Each locker door of a delivery robot hangs on two flush hinges, screwed to a jamb of 2 mm stainless sheet. If someone leans on the open door, the upper hinge pulls with up to 600 N. A backing part behind the jamb has to spread that.

Positions are from the hinge line, x toward the locker, and from the door's half height.

- The hinges are centred at ±125 mm.
- Each fixed leaf has two M4 threads at x = 17, 38 mm above and below the hinge's centre. Its M4 × 12 screws come from behind, through backing and jamb, into a 5 mm leaf.
- The door's own hinge screws, with 7.6 mm heads, must be reached through the backing at x = 14, 12 mm above and below each hinge's centre.
- The jamb is flat from x = 1.5 to 31. The next door's half height is 419 mm away.
- 600 are needed a year.

Two screw heads alone would bring the 600 N into a 2 mm jamb at two small spots. One long strip behind both hinges shares the load over the door's height, and is a single piece to hold while the screws go in.

It is 5 mm aluminium 6061-T6, cut by laser with no further work. With 5 mm of strip and 2 of jamb, an M4 × 12 screw keeps 5 mm for the leaf, which is the leaf's full thickness.

The strip is 400 × 20 mm. That leaves 19 mm to the next door's strip. In width it runs from 4.5 to 24.5 mm off the hinge line, inside the flat of the jamb.

There are two kinds of holes. The four leaf screws pass through 4.5 mm holes. The four access holes are 8.5 mm, so a 7.6 mm screw head goes through with its key. At least 5 mm of metal stays between any hole and the long edges.

The holes lie evenly about half height, so the strip turned end for end fits the doors of the other hand.

The model, in build123d:

```python
"""Jamb strip."""

from build123d import *

BOTH = (-1, 1)
CLEAR = {3: 3.4, 4: 4.5, 6: 6.6, 8: 9}  # ISO 273 medium
PLATE_T = 5
HINGE_SPREAD = 125
LEAF_SCREWS, WING_SCREWS = [(17, -38), (17, 38)], [(14, -12), (14, 12)]
HINGE_STRIP, HINGE_STRIP_X, WING_ACCESS = (20, 400), 14.5, 8.5


def circles(points, d):
    with Locations(*points):
        Circle(d / 2, mode=Mode.SUBTRACT)


def shifted(points, by):
    return [(x + by[0], y + by[1]) for x, y in points]


holes = LEAF_SCREWS
d = WING_ACCESS

with BuildPart() as strip:
    with BuildSketch():
        with Locations((HINGE_STRIP_X, 0)):
            RectangleRounded(*HINGE_STRIP, 2)
        for k in BOTH:
            circles(shifted(WING_SCREWS, (0, k * HINGE_SPREAD)), d)
            if holes:
                circles(shifted(holes, (0, k * HINGE_SPREAD)), CLEAR[4])
    extrude(amount=PLATE_T)

result = strip.part
```
